Cameras of up to 3 kg hang under a drone's nose on four rubber dampers. This part joins the dampers to the slide-in camera mount.

Origin: middle of the mount; x across, y toward the tail.

- Dampers at (±48.5, ±42), 16 mm across, snap into 10 mm holes in 3 mm material.
- The mount below is 36 × 38 mm, held by M2.5 screws from underneath at (±17.5, ±16).
- Its contact block is wired from above at (0, 10) and needs a 17 × 5 mm opening.
- Above, M3 screws with 5.7 mm heads at (±24, 21) are put in from below, past this part. Two more heads stand at (±12, 0).
- A hard landing pulls with 88 N at the mount.
- Every gram counts: the aircraft is at its weight limit.
- 600 a year.

The dampers fix the thickness at 3 mm, so weight is saved in the outline. It is an X: a 36 × 38 mm middle on which the mount lies, and four arms 5 mm wide to 16 mm eyes for the dampers.

The M3 screws at (±24, 21) lie right above the two rear arms. There the arms widen to 13 mm round a 6.2 mm hole, through which head and key pass. Holes of the same size lie under the other two heads.

Each damper takes a quarter of 88 N. The front arms are narrow all the way to the middle, 37 mm from the damper; there 22 N bends a 5 × 3 mm section to 109 MPa. 7075 yields at over 400 MPa. The margin is for knocks on a tall camera, which this figure leaves out.

At 600 a year the outline is laser-cut. The four mounting holes are tapped M2.5 in the plate itself, in small round lugs at the middle's corners, which saves nuts.

The model, in CadQuery:

```python
"""Payload plate."""

import math
import cadquery as cq


def both(points):
    """The points and their mirror images in x; a half outline becomes a whole one."""
    return [*points, *[(-x, y) for x, y in reversed(points) if x]]


def four(x, y):
    """The corners of a centred rectangle."""
    return both([(x, y), (x, -y)])


RIM_BOSS = 6.5
FORK_ARM = 5.5
CUP_X = 48.5
CUP_Y = 42
CUPS = four(CUP_X, CUP_Y)
FORK_SCREWS = both([(24, 21), (24, 69)])
FORK_EYES = (13, 9)
NOSE_CAP_SCREWS = both([(12, 0)])
DAMPER_D = 16
DAMPER_NECK = 10
PAYLOAD_T, SHOE_SCREWS, PAYLOAD_WINDOW = 3, four(17.5, 16), (8.5, 2.5, 2)
SHOE_X = 18
SHOE_Y = 19
CONTACTS_Y = 10


def block(x, y, radius, height):
    """A centred block on the XY plane, x and y to each side, with rounded corners."""
    return cq.Workplane("XY").rect(2 * x, 2 * y).extrude(height).edges("|Z").fillet(radius)


def cross(arm, eye, height):
    """Four arms from the middle to the dampers."""
    reach = math.hypot(CUP_X, CUP_Y)
    angle = math.degrees(math.atan2(CUP_Y, CUP_X))
    bar = cq.Workplane("XY").rect(2 * reach, arm).extrude(height)
    eyes = cq.Workplane("XY").pushPoints(CUPS).circle(eye / 2).extrude(height)
    arms = (
        bar.rotate((0, 0, 0), (0, 0, 1), angle)
        .union(bar.rotate((0, 0, 0), (0, 0, 1), -angle))
        .union(eyes)
    )
    return (
        arms.edges("|Z")
        .filter(
            lambda e: abs(e.Center().x) > arm
            and math.hypot(e.Center().x, e.Center().y) < reach - 0.45 * eye
        )
        .fillet(arm)
    )


fork_screws = both(FORK_SCREWS[:1])
shoe_bosses = cq.Workplane("XY").pushPoints(SHOE_SCREWS).circle((RIM_BOSS + 0.5) / 2).extrude(PAYLOAD_T)
fork_bosses = cq.Workplane("XY").pushPoints(fork_screws).circle(FORK_EYES[0] / 2).extrude(PAYLOAD_T)

plate = (
    cross(FORK_ARM - 0.5, DAMPER_D, PAYLOAD_T)
    .union(block(SHOE_X, SHOE_Y, 3, PAYLOAD_T))
    .union(shoe_bosses)
    .union(fork_bosses)
    .cut(block(*PAYLOAD_WINDOW, PAYLOAD_T).translate((0, CONTACTS_Y, 0)))
)

plate = (
    plate.faces(">Z")
    .workplane(origin=(0, 0, 0))
    .pushPoints(CUPS)
    .hole(DAMPER_NECK)
    .pushPoints([*fork_screws, *NOSE_CAP_SCREWS])
    .hole(6.2)  # the screws above pass here
    .pushPoints(SHOE_SCREWS)
    .hole(2.5)  # M2.5
)

result = plate
```
